Dealers open this lid to reach the plugs in a servo motor's connector box, and it must keep coolant mist out once closed again. The box is 68 mm square; heights count from its gasket face, 0.8 mm above the motor, and positions from its centre. The base's rim lies at 14 mm over the rear part, steps up to 27 mm at 5 mm ahead of centre, and ends 30.5 mm ahead, where a round barrel of 45 mm with its axis at 23 mm begins. The lid continues that barrel over a power receptacle with a 32 mm thread. Round that thread the base has a collar of 38.8 mm, which reaches back under the lid to 27 mm ahead of centre. M3 screws pass through the lid at 28 mm to both sides: two at centre, into the base, and two 28 mm behind, through to the motor. Plugs inside stand 15.2 mm high. Height is limited to 62 mm, and 5,000 are made a year.

The stepped edge and the vault would take long to mill, but a die can part along the same step, so the lid is die cast in A380 with its screw holes cored.

Only the flat at 14 mm touches the base. At the step and over the front the lid keeps 0.3 mm away, because two surfaces at different heights would never seat together; liquid sealant fills that gap. The step leans by 2 degrees, so the lid lifts off without dragging.

The vault is cored to 39.4 mm inside the 45 mm barrel, which leaves a wall of 2.8 mm, a gap of 0.3 mm round the base's collar and room for the receptacle's leads. The side walls are 4.2 mm thick at the rim and 4.3 mm under the roof, and the flat roof is 3 mm. The crown reaches 45.5 mm. Four bosses inside surround the screws, and their heads sit in recesses 2.5 mm deep in the ledges beside the barrel.

The model, in CadQuery:

```python
"""Connector lid."""

import math
import cadquery as cq

BODY = 114
STOCK = 0.5
INNER_DRAFT = 1.5
POCKET_DRAFT = 3
GASKET_GAP = 0.8
BOX = 68
BOX_R = 2.5
BOX_DRAFT = 1
LID_Z, LEDGE_Z, BARREL_Z, BARREL_R = 14, 27, 23, 22.5
LID_STEP_Y, LID_END_Y, LID_GAP = -5, -30.5, 0.3
BOX_SCREW = 28
BOX_SCREW_HOLE = 3.4
BOX_SINK_D = 6
BOX_SCREW_SINK = 2.5
BOX_WALL, BOX_ROOF, BOX_BOSS_R, BARREL_BORE_R = 4.5, 3, 3.8, 19.7
CAST_FOOT = -GASKET_GAP - STOCK


def lean(length, degrees):
    return length * math.tan(math.radians(degrees))


BOX_TOP, LID_PIN_Z = BARREL_Z + BARREL_R, (LID_Z + LEDGE_Z) / 2
CORNER_SCREWS = [(x, y) for y in (BOX_SCREW, -BOX_SCREW) for x in (-BOX_SCREW, BOX_SCREW)]
LID_SCREWS = [(-BOX_SCREW, 0), (BOX_SCREW, 0)]


def box_skin():
    """The outside that base and lid share: a square block with a barrel across it."""
    barrel = cq.Workplane("XZ", origin=(0, BOX, BARREL_Z)).circle(BARREL_R).extrude(2 * BOX)
    block = (
        cq.Workplane("XY", origin=(0, 0, CAST_FOOT))
        .placeSketch(cq.Sketch().rect(BOX, BOX).vertices().fillet(BOX_R))
        .extrude(BOX_TOP + 3, taper=BOX_DRAFT)
    )
    return (
        cq.Workplane("XY", origin=(0, 0, CAST_FOOT))
        .box(BODY, 2 * BOX, LEDGE_Z - CAST_FOOT, centered=(True, True, False))
        .union(barrel)
        .intersect(block)
        .edges("%ELLIPSE")
        .edges(">Y")
        .fillet(1)
    )


def lid_side(gap=0.0):
    """All that lies on the lid's side of the stepped joint."""
    step, end = LID_STEP_Y + gap, LID_END_Y + gap
    return (
        cq.Workplane("YZ", origin=(-BODY, 0, 0))
        .polyline([
            (BODY, LID_Z),
            (BODY, BODY),
            (end - lean(BODY - LEDGE_Z, 2), BODY),
            (end, LEDGE_Z + gap),
            (step, LEDGE_Z + gap),
            (step + lean(LEDGE_Z - LID_Z, 2), LID_Z),
        ])
        .close()
        .extrude(2 * BODY)
    )


def box_room(inset=0.0):
    """Plan of the room in the lid, between the screw bosses, drawn in by inset."""
    inner = BOX / 2 - BOX_WALL - inset
    return (
        cq.Sketch()
        .rect(2 * inner, 2 * inner)
        .push(CORNER_SCREWS + LID_SCREWS)
        .circle(BOX_BOSS_R + inset, mode="s")
        .reset()
        .clean()
        .vertices()
        .fillet(1.2 - inset)
    )


def screw_way():
    """A screw hole cored from both halves of the die, with a counterbore at the ledge."""
    r = BOX_SCREW_HOLE / 2
    sink_z = LEDGE_Z - BOX_SCREW_SINK
    return (
        cq.Workplane("XZ")
        .polyline([
            (0, LID_Z),
            (r + lean(LID_PIN_Z - LID_Z, INNER_DRAFT), LID_Z),
            (r, LID_PIN_Z),
            (r + lean(sink_z - LID_PIN_Z, INNER_DRAFT), sink_z),
            (BOX_SINK_D / 2, sink_z),
            (BOX_SINK_D / 2 + lean(BOX_SCREW_SINK, POCKET_DRAFT), LEDGE_Z),
            (0, LEDGE_Z),
        ])
        .close()
        .revolve(360, (0, 0, 0), (0, 1, 0))
    )


def lid_holes():
    way = screw_way().val()
    return (
        cq.Workplane("XY")
        .pushPoints(CORNER_SCREWS[:2] + LID_SCREWS)
        .eachpoint(lambda loc: way.moved(loc))
    )


def lid_core():
    height = LEDGE_Z - BOX_ROOF - LID_Z
    inset = lean(height, INNER_DRAFT)
    room = (
        cq.Workplane("XY", origin=(0, 0, LID_Z))
        .placeSketch(box_room(), box_room(inset).moved(cq.Location((0, 0, height))))
        .loft(ruled=True)
    )
    inner = BOX / 2 - BOX_WALL - inset
    bore = cq.Workplane("XZ", origin=(0, BOX, BARREL_Z)).circle(BARREL_BORE_R).extrude(2 * BOX)
    vault = (
        cq.Workplane("YZ", origin=(-BARREL_R, 0, 0))
        .polyline([
            (-BOX / 2, BARREL_Z),
            (inner - 0.5, BARREL_Z),
            (inner - 0.5 - lean(BARREL_R, INNER_DRAFT), BOX_TOP),
            (-BOX / 2, BOX_TOP),
        ])
        .close()
        .extrude(2 * BARREL_R)
        .intersect(bore)
        .edges("%ELLIPSE")
        .fillet(1.5)
    )
    return room.union(vault)


# Liquid sealant closes its joint and fills the gap at the step
result = box_skin().intersect(lid_side(LID_GAP)).cut(lid_core()).cut(lid_holes())
```
